On each side of a soccer robot's ball catcher stands a post, and this piece is its upper end, which carries one end of a spinning 4 mm roller shaft. All heights are from the floor. An M8 stem comes up the post's axis to 60.5 mm, with a nut under the piece at 45 mm; the shaft crosses that axis at 74 mm, in a 4 × 9 × 4 mm ball bearing that lies 5 to 9 mm outboard of it. The bearing's inner ring is 5.6 mm across, and a pulley 15 mm across turns from 11.5 mm outboard, with a 5.5 mm nose that reaches in to the inner ring. A ball guide with a 13 mm bore, 9 mm high, clamps round the piece at 58 mm; its round nose, 14 mm across, has its centre 16.55 mm from the post's axis, at 64 mm. Another robot may knock it with 50 N at shaft height. Twenty a year.

Turned acetal suits a piece that is round apart from one cross bore, and it gives under a knock. The neck is 13 mm across and 22 mm long, to fit the guide's bore and leave room to set its height. Above it a cap, 21 mm across and 14 mm high, surrounds the bearing. A sharp lower edge on the cap cuts 0.24 mm into the guide's nose: it lies 6.05 mm across and 3 mm up from the nose's centre, so 6.76 mm away, and the nose's radius is 7 mm. That edge therefore has a 1 mm chamfer, which leaves 0.25 mm of air; the guide can be set lower, but hardly higher.

The bearing seat is bored from the outboard side at 8.95 mm, a light press. It ends in a shoulder 5 mm from the post's axis. The passage beyond is 7.5 mm, so the shoulder holds the outer ring and clears the inner one. The cap ends 1 mm short of the pulley.

The M8 thread is 17 mm deep for 15.5 mm of stem, and its drill point stops 2.5 mm below the cross passage.

A 50 N knock, 29 mm above the neck's end, gives 1.45 N·m. In the 13 mm neck with its 8 mm hole that is 8 MPa, which acetal bears easily.

The model, in FreeCAD:

```python
"""Post head. The neck stands on z = 0, which is 45 mm above the floor; the bearing seat opens toward -Y."""

import math
import FreeCAD as App
import Part
from FreeCAD import Vector

PITCH = {2: 0.4, 2.5: 0.45, 3: 0.5, 4: 0.7, 8: 1.25}
TAP_DRILL = {2: 1.6, 2.5: 2.05, 3: 2.5, 8: 6.8}
DRILL_POINT = 118
EDGE = 0.3  # broken edges and lead-ins
POST_Y = 39
ROLLER_Z = 74
POST_D = 13
STEM_D = 8
NECK_Z, NECK_L, CAP_D, CAP_H, CAP_EDGE = 45, 22, 21, 14, 1
HEAD_THREAD, HEAD_PASSAGE = 17, 7.5
BEARING = (4, 9, 4)  # 684: bore, outside, width
BEARING_Y, BEARING_SEAT = POST_Y + 5, BEARING[1] - 0.05  # shut in between the seat's shoulder and the pulley's nose


def point_length(d):
    return d / 2 / math.tan(math.radians(DRILL_POINT / 2))


def drill_depth(d, thread):
    """The full diameter of a tap hole ends three pitches under its thread."""
    return thread + 3 * PITCH[d]


def turned(points):
    """A solid of revolution about Z from (radius, z) points."""
    profile = Part.makePolygon([Vector(r, 0, z) for r, z in points + points[:1]])
    return Part.Face(profile).revolve(Vector(0, 0, 0), Vector(0, 0, 1), 360)


def tapped(d, thread):
    """The room of a blind tapped hole, from z = 0 downward."""
    core, depth = TAP_DRILL[d] / 2, drill_depth(d, thread)
    return turned([(0, 0), (d / 2, 0), (d / 2, -thread), (core, -thread), (core, -depth), (0, -depth - point_length(2 * core))])


top = NECK_L + CAP_H
head = turned([
    (0, 0),
    (POST_D / 2 - EDGE, 0),
    (POST_D / 2, EDGE),
    (POST_D / 2, NECK_L),
    (CAP_D / 2 - CAP_EDGE, NECK_L),  # clears the ball guide's nose
    (CAP_D / 2, NECK_L + CAP_EDGE),
    (CAP_D / 2, top),
    (0, top),
])
rim = [e for e in head.Edges if isinstance(e.Curve, Part.Circle) and e.CenterOfMass.z > top - 0.01]
head = head.makeFillet(CAP_EDGE, rim)

stem_hole = tapped(STEM_D, HEAD_THREAD).rotated(Vector(0, 0, 0), Vector(1, 0, 0), 180)

roller_z = ROLLER_Z - NECK_Z
passage = Part.makeCylinder(HEAD_PASSAGE / 2, 2 * CAP_D, Vector(0, -CAP_D, roller_z), Vector(0, 1, 0))
seat = Part.makeCylinder(BEARING_SEAT / 2, CAP_D, Vector(0, POST_Y - BEARING_Y, roller_z), Vector(0, -1, 0))

result = head.cut(stem_hole).cut(passage.fuse(seat)).removeSplitter()
Part.show(result)
```
